Please design the corner post of a machine base. Datum: the top of the floor plate, on the post's axis. A cross beam, 40 mm wide, rests on the post at 712 mm. Cover panels, 2 mm thick, lie flat against two outward faces, both 20 mm from the axis. The end panel has M6 screws on the post's centre line at 359 and 694 mm; the side panel has one at 44 mm. They are removed for service from outside only.

Each post may carry 1.5 kN downward. At one corner a switchgear case stands 42 mm behind the end panel's inner face. The space is dry. One base has four posts, left and right, front and rear, so we need 48 a year.

Panels 20 mm from the axis and a case at 42 mm leave room for a 40 mm square tube. Its 3 mm wall is not set by load: 1.5 kN on about 430 mm² is only 3.5 MPa. The wall is there to hold threads, since nobody can reach a nut behind the panel.

Each screw gets a 9 mm hole for an M6 blind rivet nut, countersunk to 11 mm so that its head is flush and the panel lies flat. The countersink takes 1 mm of the wall.

I drill the 44 mm hole in both side faces. One piece then fits left and right, and turned half round it fits the rear as well. It is S235 tube, sawn square to 712 mm, drilled in a jig and welded at both ends. The seams under the panels are ground flush. At the switchgear corner the foot is not welded on the face towards the case, which is only 2 mm away: a 3 mm fillet would foul it.

The model, in FreeCAD:

```python
"""Upright."""

import FreeCAD as App
import Part
from FreeCAD import Vector

BACK = Vector(0, 1, 0)
SIDES = (-1, 1)
RIVET_NUT = (9, 11, 12.5)  # M6 countersunk blind rivet nut: hole, head, length as set


def riveted(at, along, depth):
    """Countersunk hole for a rivet nut."""
    r, head = RIVET_NUT[0] / 2, RIVET_NUT[1] / 2
    sink = head - r
    # Both ends run 1 mm clear of the wall
    cone = Part.makeCone(head + 1, r, sink + 1, at - along, along)
    bore = Part.makeCylinder(r, depth - sink + 1, at + along * sink, along)
    return cone.fuse(bore)


BASE_TUBE = 40
SQUARE_40 = {"w": BASE_TUBE, "h": BASE_TUBE, "wall": 3, "r": 4}
DECK_TOP = 920
DECK_T = 12
FLOOR_Z = 150
FLOOR_T = 6
FLOOR_TOP, DECK_UNDER = FLOOR_Z + FLOOR_T, DECK_TOP - DECK_T
END_SCREW_Z = (515, 850)
SIDE_SCREW_Z = 200
UPRIGHT_HOLES = [riveted(Vector(0, -BASE_TUBE / 2, z - FLOOR_TOP), BACK, 3) for z in END_SCREW_Z] + [riveted(Vector(s * BASE_TUBE / 2, 0, SIDE_SCREW_Z - FLOOR_TOP), Vector(-s, 0, 0), 3) for s in SIDES]


def rounded_bar(w, h, r, length):
    """Upright bar centred on the z axis, with its long edges rounded."""
    box = Part.makeBox(w, h, length, Vector(-w / 2, -h / 2, 0))
    return box.makeFillet(r, [e for e in box.Edges if e.BoundBox.ZLength > length / 2])


stock = SQUARE_40
length = DECK_UNDER - BASE_TUBE - FLOOR_TOP
holes = UPRIGHT_HOLES

wall = stock["wall"]
bar = rounded_bar(stock["w"], stock["h"], stock["r"], length)
bar = bar.cut(rounded_bar(stock["w"] - 2 * wall, stock["h"] - 2 * wall, stock["r"] - wall, length))
for hole in holes:
    bar = bar.cut(hole)

result = bar
Part.show(result)
```
